This is one of two parallel plates that form the stick of a toy excavator, the link between boom and bucket. Their inner faces are 16.2 mm apart, and the pair swings between boom bars 22.2 apart.

Zero is the 2 mm pivot shaft at the boom's tip, with x towards the bucket. A second 2 mm shaft at x = −25 takes the cylinder, up to 7.2 N on the pair. Two spacers cross at x = 17 and 49, each with a tab 8 wide and 2.5 thick lying along x, screwed from outside.

The bucket hangs by its top panel, a sheet of 2.4 to 2.6 mm in the plane of the shafts. Notches in its rear edge end at x = 72.5. A child must be able to push the bucket on and pull it off without tools, yet it must hold 0.3 N of bucket and load. 40,000 a year.

The bucket's grip is the hard part; the rest is a straight bar. I laser-cut it from 2.5 mm plywood, within the 3 mm that the boom leaves on each side.

The tip is a fork 15 mm deep, its floor at x = 72.5. Near the tip it narrows to 2.25 mm, so even a 2.4 mm panel is pinched. Behind that it opens to 2.7, which leaves the two prongs free to spring. A 15° lead guides the panel in. The grip force and the prongs' strength need a test over the whole range of sheet.

The bar is 13.5 wide. Half the cylinder's force on the 25 mm tail gives 90 N mm at the pivot, or 1.2 MPa beside the 2.2 mm hole. Slots of 8.2 × 2.7 mm take the spacers' tabs. The tail runs 8.5 past its shaft, for 121 mm in all.

The part in CadQuery (millimetres):

```python
"""Stick side."""

import math
import cadquery as cq

PLY = 2.5
TAB_PLAY = 0.2
SLOT_W = PLY + TAB_PLAY
WIDE_TAB = 8
PIVOT_D = 2.2
STICK_TAIL, STICK_END, STICK_TIP, STICK_W, STICK_R = 25, 8.5, 87.5, 13.5, 4.5
SPACERS_AT = (17, 49)
FORK_DEPTH, FORK_LEAD, FORK_RAMP = 15, 1.5, 15  # the ramp in degrees
FORK_GRIP_W, FORK_GRIP_END = PLY - 0.25, 5

tail, slope = STICK_TAIL + STICK_END, math.tan(math.radians(FORK_RAMP))
grip, root = FORK_GRIP_W / 2, SLOT_W / 2
prong = [(0, grip + FORK_LEAD * slope), (-FORK_LEAD, grip), (-FORK_GRIP_END, grip),
         (-FORK_GRIP_END - (root - grip) / slope, root), (-FORK_DEPTH, root)]

fork = (
    cq.Workplane("XY", origin=(STICK_TIP, 0, 0))
    .polyline(prong + [(x, -y) for x, y in prong[::-1]])
    .close()
    .extrude(PLY)
)
slots = (
    cq.Workplane("XY")
    .pushPoints([(x, 0) for x in SPACERS_AT])
    .rect(WIDE_TAB + TAB_PLAY, SLOT_W)
    .extrude(PLY)
)
pivots = (
    cq.Workplane("XY")
    .pushPoints([(-STICK_TAIL, 0), (0, 0)])
    .circle(PIVOT_D / 2)
    .extrude(PLY)
)
side = (
    cq.Workplane("XY", origin=(-tail, 0, 0))
    .box(tail + STICK_TIP, STICK_W, PLY, centered=(False, True, False))
    .edges("|Z")
    .fillet(STICK_R)
    .cut(fork)
    .cut(slots)
    .cut(pivots)
)

result = side
```
